- Left half of a toy dinosaur's head, glossy blue without paint, with a mouth, teeth and nostrils to look at. The head doesn't move.
- Datum: the crosswise eye axis and the head's middle plane, where the right half joins. Screws may enter only from the right.
- Eye: a 3 mm LED on the axis, pointing out, the front of its flange 24 mm from the plane. Its wires leave through the neck.
- A black eye surround is cemented on by two 2 mm pegs: 18 ahead and 11 above the axis, and 4 ahead and 10 below.
- Neck: 30 mm wide at its top. A shelf inside it, from 37.4 to 39.6 below the axis, has a hole from 5.1 ahead to 5.6 behind and 6.1 to each side. The neck's two halves close round whatever passes through.
- The toy may be lifted by its head: 5.5 N.
- 60,000 a year.

The neck closes from both sides, so the head needs no screws to hold it there. A hollow collar passes through the shelf, and a flange 1.8 mm thick catches about 2.4 mm of the shelf on this side. With 5.5 N on two such flanges the stress is only about 1 MPa. The eye wires run down inside the collar.

The half is injection-moulded ABS, which is glossy as it leaves the mould and takes cement. Its wall is 2 mm. A lip 1.4 mm high along parts of the seam lines it up with the right half. Three posts with 1.75 mm pilots take thread-forming screws from the right, so this cheek shows none.

A 7 mm boss with a 3.1 mm hole seats the LED, and two 2.1 mm holes take the surround's pegs. The mouth is a groove 1.6 mm deep. It is 3.6 mm wide at the middle plane and widens with the draft to about 4.5 at its back end. The wall is thickened behind it, because otherwise only 0.4 mm would remain.

CAD program (build123d, mm):

```python
"""Head left. x runs from the head's middle plane to the toy's left, y backward and z up; the eye axis is at y = -72, z = 218."""

import math
from functools import cache
from build123d import *

WALL = 2.0
THIN_WALL = 1.5
DRAFT, SHELL_DRAFT, RIB_DRAFT = 1.0, 1.5, 0.6
SHUT_OFF = 4  # lean of faces where cavity and core shut on each other
FAR = 42  # beyond the skin of every half
LIP_H, LIP_IN, REBATE_IN = 1.4, 1.1, 1.0  # lapped seam, measured in from the skin
UNDER = -LIP_H - 0.2  # where rooms begin
RECESS_D = 4.8
PILOT_D, PILOT_L, CLEAR_D, POST_D, BOSS_D, BOSS_FLOOR = 1.75, 12, 2.4, 4.8, 7.4, 2.0
HEAD_ROWS = [
    (-132.5, 207, 215, 2.5, 0.66, 0.6, 0.4), (-130.5, 201, 223, 8.5, 0.85, 0.66, 0.4), (-126, 199, 231, 13, 0.9, 0.7, 0.4),
    (-118, 197, 235.5, 17.5, 0.9, 0.74, 0.42), (-106, 193, 237.5, 22.5, 0.92, 0.74, 0.48), (-94, 187, 238.5, 25, 0.9, 0.74, 0.52),
    (-83, 183, 238.5, 26.5, 0.87, 0.74, 0.55), (-72, 183, 237.5, 27.5, 0.83, 0.72, 0.55), (-60, 188, 235, 27, 0.75, 0.68, 0.55),
    (-52, 196, 229, 21, 0.65, 0.62, 0.55), (-48, 205, 222, 10, 0.6, 0.6, 0.5), (-47, 211, 217, 2.5, 0.58, 0.58, 0.5)]
MOUTH = [(-136, 213.5), (-110, 211, 60), (-86, 207)]
MOUTH_W, MOUTH_DEPTH = 3.6, 1.6
JAW_LINE, JAW_LINE_W = [(-88, 207.4), (-77, 204, 9), (-70, 188)], 2.0
TEETH, TOOTH_W, TOOTH_PITCH, FIRST_TOOTH, TOOTH_H = 13, 2.1, 3.3, -129.7, 2.2
RELIEF = 0.7  # depth of panel lines, height of raised panels
CREST = [(0, -135), (5, -135), (5.5, -110), (9, -85), (10, -62), (6, -44), (0, -44)]  # from above: x, y
CREST_FROM = 224.5
NOSTRIL = [(-126, 225.5, 0.8), (-113.5, 230.5, 2), (-116.5, 235, 2)]
GROOVE_ENDS, GROOVE_LEAN = [((11.4, -121, 230.5), 135), ((10, -117, 233.8), 90), ((21.2, -70, 188), -66)], 45
HEAD_SCREWS = [(-113.5, 225), (-111.5, 202), (-62, 213, 8)]  # y, z, how far the boss crosses the seam
COLLAR = (-77, -66.5)
COLLAR_X = 6
COLLAR_FLANGE_X = 8.5
COLLAR_Z = 178.2
COLLAR_FLANGE_T = 1.8
EYE = (-72, 218)
SURROUND_PEGS = [(-90, 229), (-76, 208)]
EYE_PEG_D = 2.0
LED_SEAT_X = 24
SHIN_ROWS = [(22, -7, 38, 19.5, 5, 0.7, 0.5), (36, -10, 38, 20.5, 5.5, 0.7, 0.5), (48, -12.5, 37, 20.5, 5.5, 0.72, 0.5), (60, -15, 33, 19.5, 5.5, 0.74, 0.5),
             (72, -18, 26, 18, 5.5, 0.76, 0.5), (82, -21.5, 19, 18, 5, 0.78, 0.5), (91, -25.5, 14, 18.5, 4.5, 0.8, 0.5)]
HEAD = tuple((y, z0, y, z1, *rest) for y, z0, z1, *rest in HEAD_ROWS)
SHIN = tuple((y0, z, y1, z, *rest) for z, y0, y1, *rest in SHIN_ROWS)


def faired(stations, count):
    """Stations at even steps, on curves through the given ones that never overshoot them."""
    steps = [math.dist(a[:5], b[:5]) for a, b in zip(stations, stations[1:])]
    rates = [[(v - u) / h for u, v in zip(a, b)] for a, b, h in zip(stations, stations[1:], steps)]
    slopes = [rates[0], *([2 * p * q / (p + q) if p * q > 0 else 0 for p, q in zip(a, b)] for a, b in zip(rates, rates[1:])), rates[-1]]
    out = []
    for i in range(count):
        s, k = i * sum(steps) / (count - 1), 0
        while k < len(steps) - 1 and s > steps[k]:
            s, k = s - steps[k], k + 1
        t, h = s / steps[k], steps[k]
        out.append([(1 + 2 * t) * (1 - t) ** 2 * a + t * (1 - t) ** 2 * h * p + t * t * (3 - 2 * t) * b + t * t * (t - 1) * h * q
                    for a, b, p, q in zip(stations[k], stations[k + 1], slopes[k], slopes[k + 1])])
    return out


def inset(stations, depth):
    """The stations moved in by depth, square to the surface, each with the draft that its two ends need."""
    rows = [(Vector(0, *s[0:2]), Vector(0, *s[2:4]), s[4]) for s in stations]
    out = []
    for k, ((a, b, half), (*_, full_a, full_b, mid)) in enumerate(zip(rows, stations)):
        (a0, b0, h0), (a1, b1, h1) = rows[max(k - 1, 0)], rows[min(k + 1, len(rows) - 1)]
        across = (b - a).normalized()
        inward = [Vector(1, 0, 0).cross(run).normalized() for run in (a1 - a0, b1 - b0)]
        inward = [n * math.copysign(1, way * n.dot(across)) for n, way in zip(inward, (1, -1))]
        run = (a1 - a0) * (1 - mid) + (b1 - b0) * mid
        run -= across * run.dot(across)
        swell = (h1 - h0) / run.length
        shift = (inward[0] * (1 - mid) + inward[1] * mid).dot(run.normalized()) * depth
        half += swell * shift - depth * math.hypot(1, swell)
        a, b = a + inward[0] * depth, b + inward[1] * depth
        if half > 0.8 and (b - a).dot(across) > 2:
            out.append((a, b, half, full_a, full_b, mid, [math.tan(math.radians(SHELL_DRAFT)) / max(abs(n.dot(across)), 0.3) for n in inward]))
    return out


def rounded_section(a, b, half, full_a, full_b, mid, lean, start):
    """Half a section from a over the widest line to b. Fullness 0.55 is an ellipse, 1 nearly square."""
    up, across, ridge = Vector(1, 0, 0), (b - a).normalized(), a + (b - a) * mid
    ends = [[end + (up + across * slope) * x for x in (start, full * half)] for end, slope, full in ((a, lean[0], full_a), (b, -lean[1], full_b))]
    crown = [ridge + (end - ridge) * min(full, 0.92) + up * half for end, full in ((a, full_a), (b, full_b))]
    return Edge.make_bspline([*ends[0], *crown, *ends[1][::-1]], [0, 0, 0, 0, 0.5, 0.5, 1, 1, 1, 1], 3)


def bevelled_section(a, b, half, bevel, full_b, mid, lean, start):
    """Half a section with a flat front at a, a bevel, a flat side and a round back at b."""
    up, across, deep = Vector(1, 0, 0), (b - a).normalized(), (b - a).length
    front = [(x, lean[0] * x) for x in (start, half / 3, half - bevel - 1, half - bevel)]
    side = [(half - bevel + 0.7, 1.4), (half - 0.7, bevel), (half, bevel + 0.8), (half, bevel + 2), (half, deep * mid), (half, deep * (mid + (1 - mid) * full_b))]
    back = [(x, deep - lean[1] * x) for x in (full_b * half, start)]
    return Edge.make_bspline([a + up * x + across * v for x, v in front + side + back], [0, 0, 0, *range(10), 9, 9, 9], 3)


@cache
def hull(stations, depth=0.0):
    """The half of a sculpted body on +x, depth under its skin. Skins end on the seam; rooms run on past it."""
    end = 0 if depth <= LIP_IN else UNDER
    section = bevelled_section if stations is SHIN else rounded_section
    curves = [section(*row, end - 0.4) for row in inset(faired(stations, 2 * len(stations) + 2), depth)]
    with BuildPart() as body:
        add(Solid.make_loft([Wire([curve, Edge.make_line(curve @ 1, curve @ 0)]) for curve in curves]))
        split(bisect_by=Plane.YZ.offset(end))
    return body.part


def outline(corners, x=0.0, grow=0.0):
    """A side view through corners (y, z) or (y, z, radius) at x, grown all round."""
    points = [Vector(x, *c[:2]) for c in corners]
    sense = math.copysign(1, sum(p.cross(q).X for p, q in zip(points, points[1:] + points[:1])))
    runs = []
    for k, (corner, point) in enumerate(zip(corners, points)):
        into, out = (point - points[k - 1]).normalized(), (points[(k + 1) % len(points)] - point).normalized()
        normals = [way.cross(Vector(sense, 0, 0)) for way in (into, out)]
        point += (normals[0] + normals[1]) * (grow / (1 + into.dot(out)))
        radius = max(corner[2] + grow * math.copysign(1, sense * into.cross(out).X), 0.05) if len(corner) > 2 else 0
        turn = math.radians(into.get_angle(out)) / 2
        middle = point + (out - into).normalized() * radius * (1 / math.cos(turn) - 1) if radius else point
        runs.append((point - into * radius * math.tan(turn), middle, point + out * radius * math.tan(turn), radius))
    edges = []
    for (start, middle, end, radius), following in zip(runs, runs[1:] + runs[:1]):
        if radius:
            edges.append(Edge.make_three_point_arc(start, middle, end))
        edges.append(Edge.make_line(end, following[0]))
    return Wire(edges)


def prism(corners, x0, x1, draft=DRAFT, grow=0.0):
    """A side view drawn from x0, where it has its size, to x1; it narrows by the draft, or widens if that is negative."""
    return Solid.make_loft([outline(corners, x0, grow), outline(corners, x1, grow - abs(x1 - x0) * math.tan(math.radians(draft)))], ruled=True)


def peg(at, d, x0, x1, draft=DRAFT):
    """A round boss or hole along x at (y, z), d across at x0, narrowing toward x1 by the draft."""
    plane = Plane((x0, *at[:2]), x_dir=(0, 0.6, 0.8), z_dir=(math.copysign(1, x1 - x0), 0, 0))
    if not draft:
        return Solid.make_cylinder(d / 2, abs(x1 - x0), plane)
    return Solid.make_cone(d / 2, d / 2 - abs(x1 - x0) * math.tan(math.radians(draft)), abs(x1 - x0), plane)


def box(y0, y1, z0, z1, radius=None):
    return [(y, z, radius) if radius else (y, z) for y, z in ((y0, z0), (y1, z0), (y1, z1), (y0, z1))]


def strip(path, width, aside=0.0):
    """The corners of a band of that width along a path of (y, z) or (y, z, radius), or so far beside it."""
    points, sides = [Vector(0, *p[:2]) for p in path], ([], [])
    for k, point in enumerate(points):
        into = (point - points[k - 1] if k else points[1] - point).normalized()
        out = (points[k + 1] - point).normalized() if k < len(points) - 1 else into
        for side, way in zip(sides, (aside + width / 2, aside - width / 2)):
            p = point + Vector(1, 0, 0).cross(into + out) * (way / (1 + into.dot(out)))
            side.append((p.Y, p.Z, *(r - way * math.copysign(1, into.cross(out).X) for r in path[k][2:])))
    return sides[0] + sides[1][::-1]


def polar(at, radius, angle):
    """The (y, z) that lies radius from at, angle above +y."""
    return at[0] + radius * math.cos(math.radians(angle)), at[1] + radius * math.sin(math.radians(angle))


def turned(profile, at):
    """A profile of (x, radius) revolved about the line along x through (y, z)."""
    return Solid.revolve(Face(Wire.make_polygon([(x, at[0] + 0.6 * r, at[1] + 0.8 * r) for x, r in profile])), 360, Axis((0, *at), (1, 0, 0)))


def pilot(at, mouth, bottom, d=PILOT_D):
    """The hole that a screw forms its thread in, or that takes a peg, with a lead-in at its mouth."""
    way, r = math.copysign(1, bottom - mouth), d / 2
    narrow = r - abs(bottom - mouth) * math.tan(math.radians(RIB_DRAFT))
    return turned([(mouth - 0.3 * way, 0), (mouth - 0.3 * way, r + 0.45), (mouth + 0.3 * way, r), (bottom, narrow), (bottom, 0)], at[:2])


def from_above(corners, z0, z1):
    """A plan through corners (x, y), drawn from z0 to z1."""
    return Solid.extrude(Face(Wire.make_polygon([(x, y, z0) for x, y in corners])), (0, 0, z1 - z0))


def tilted(corners, origin, angle):
    """Corners that are measured from origin, along a line that rises by angle."""
    return [(*polar(polar(origin, c[0], angle), c[1], angle + 90), *c[2:]) for c in corners]


def reach(body, at):
    """How far along x a body reaches at (y, z)."""
    return max(point.X for point, _ in body.find_intersection_points(Axis((0, *at[:2]), (1, 0, 0))))


def seam_plate(stations, depth, x0, x1):
    face = hull(stations, depth).faces().filter_by(Plane.YZ).sort_by(Axis.X)[0]
    return Solid.extrude(Pos(x0 - face.center().X, 0, 0) * face, (x1 - x0, 0, 0))


def lip(stations, zones):
    """Stock for the lip of a lapped seam; the room leaves its rim standing."""
    return [seam_plate(stations, LIP_IN, -LIP_H, 0) & prism(zone, -5, 5, 0) for zone in zones]


def rebate(stations, zones):
    """The step in the other half that takes the lip."""
    band = seam_plate(stations, REBATE_IN, -1, LIP_H + 0.1) - seam_plate(stations, WALL + 0.4, -2, 2)
    return [band & prism(zone, -5, 5, 0, grow=0.3) for zone in zones]


def crossing(place):
    return place[2] if len(place) > 2 else 0


def with_recesses(outside, places, floor=BOSS_FLOOR):
    """The half that the screws go into, with the recesses for their heads."""
    with BuildPart() as half:
        add([outside, *(peg(at, BOSS_D + 1.5, -crossing(at), 0.5, 0) for at in places if crossing(at))])
        add([peg(at, RECESS_D, floor - crossing(at), FAR, -RIB_DRAFT) for at in places], mode=Mode.SUBTRACT)
    return half.part


def with_bosses(room, places, floor=BOSS_FLOOR):
    """The room of that half, less the bosses round the recesses."""
    with BuildPart() as half:
        add([room, *(peg(at, BOSS_D + 3, -crossing(at) - 1, 1, 0) for at in places if crossing(at))])
        add([peg(at, BOSS_D, -crossing(at), FAR, -RIB_DRAFT) for at in places], mode=Mode.SUBTRACT)
        add([peg(at, CLEAR_D, -crossing(at) - 0.5, floor - crossing(at) + 0.5, 0) for at in places])
    return half.part


def with_posts(room, places, skin, d=POST_D):
    """The room of the other half, less the posts, with their pilot holes."""
    with BuildPart() as half:
        add(room)
        add([peg(at, d, crossing(at), FAR, -RIB_DRAFT) for at in places], mode=Mode.SUBTRACT)
        add([pilot(at, crossing(at), min(reach(skin, at) - WALL - 0.5, crossing(at) + PILOT_L)) for at in places])
    return half.part


@cache
def hollowed(form, *which):
    """The piece that a form (outside, room) stands for."""
    outside, room = form(*which)
    with BuildPart() as piece:
        add(outside)
        add(room, mode=Mode.SUBTRACT)
    return piece.part


HEAD_LAP = [box(-140, -40, 219, 245), box(-127, -84, 175, 204), box(-62, -40, 185, 208)]


@cache
def head_skin():
    with BuildPart() as mouth:
        add(prism(strip(MOUTH, MOUTH_W), -1, FAR, -DRAFT))
        add(hull(HEAD, MOUTH_DEPTH), mode=Mode.SUBTRACT)
        teeth = [prism(box(y, y + TOOTH_W, 200, 220), -2, FAR) for y in (FIRST_TOOTH + k * TOOTH_PITCH for k in range(TEETH))]
        teeth.append(from_above([(-2, -136), (TOOTH_W, -136), (TOOTH_W, -130), (-2, -130)], 200, 220))  # the front pair
        gum = prism(strip([(y, z + MOUTH_W - TOOTH_H, *r) for y, z, *r in MOUTH], MOUTH_W), -2, FAR)
        add([hull(HEAD, RELIEF) & (tooth & gum) for tooth in teeth], mode=Mode.SUBTRACT)
    with BuildPart() as lines:
        add(prism(strip(JAW_LINE, JAW_LINE_W), 8, FAR, -DRAFT))
        add(prism(NOSTRIL, 7, FAR, -3))
        for (x, *at), way in GROOVE_ENDS:
            add(prism(tilted(box(-3, 12, -10, 10), at, way), x - 3, x + 3, GROOVE_LEAN), mode=Mode.SUBTRACT)
        add(hull(HEAD, RELIEF + 0.2), mode=Mode.SUBTRACT)
    with BuildPart() as crest:
        add(hull(HEAD, -RELIEF))
        add(from_above([(x or -1, y) for x, y in CREST], 215, 245), mode=Mode.INTERSECT)
        add(prism(box(-140, -40, CREST_FROM, 250), -1, FAR, 5), mode=Mode.INTERSECT)
    with BuildPart() as skin:
        add(hull(HEAD))
        add(crest.part)
        add(mouth.part, mode=Mode.SUBTRACT)
        add(lines.part, mode=Mode.SUBTRACT)
        add(prism(box(*COLLAR, COLLAR_Z - 1, 186), 0, COLLAR_X))
        add(prism(box(COLLAR[0] - 0.4, COLLAR[1] + 0.4, COLLAR_Z - COLLAR_FLANGE_T, COLLAR_Z), 0, COLLAR_FLANGE_X))
        add([peg(at, EYE_PEG_D + 0.1, reach(hull(HEAD), at) - 3 * WALL, FAR, -RIB_DRAFT) - hull(HEAD, WALL + 1) for at in SURROUND_PEGS], mode=Mode.SUBTRACT)
    return skin.part


@cache
def head_room():
    with BuildPart() as room:
        add(hull(HEAD, WALL))
        add(prism(strip(MOUTH, MOUTH_W + 2.4), 0, FAR, -DRAFT, grow=0.1) - hull(HEAD, WALL + 1.2), mode=Mode.SUBTRACT)  # behind the mouth
        add(peg(EYE, 7, LED_SEAT_X, FAR, -DRAFT), mode=Mode.SUBTRACT)
        add(peg(EYE, 3.1, LED_SEAT_X - 1, FAR, 0))  # takes a 3 mm LED
        add(prism(box(COLLAR[0] + THIN_WALL, COLLAR[1] - THIN_WALL, 170, 190), -1, COLLAR_X - THIN_WALL, SHUT_OFF))  # way for the eye wires
    return room.part


@cache
def head_form(side):
    if side == "left":
        return head_skin().fuse(*lip(HEAD, HEAD_LAP)), with_posts(head_room(), HEAD_SCREWS, hull(HEAD))
    return with_recesses(head_skin(), HEAD_SCREWS), with_bosses(head_room(), HEAD_SCREWS).fuse(*rebate(HEAD, HEAD_LAP))


result = hollowed(head_form, 'left')
```
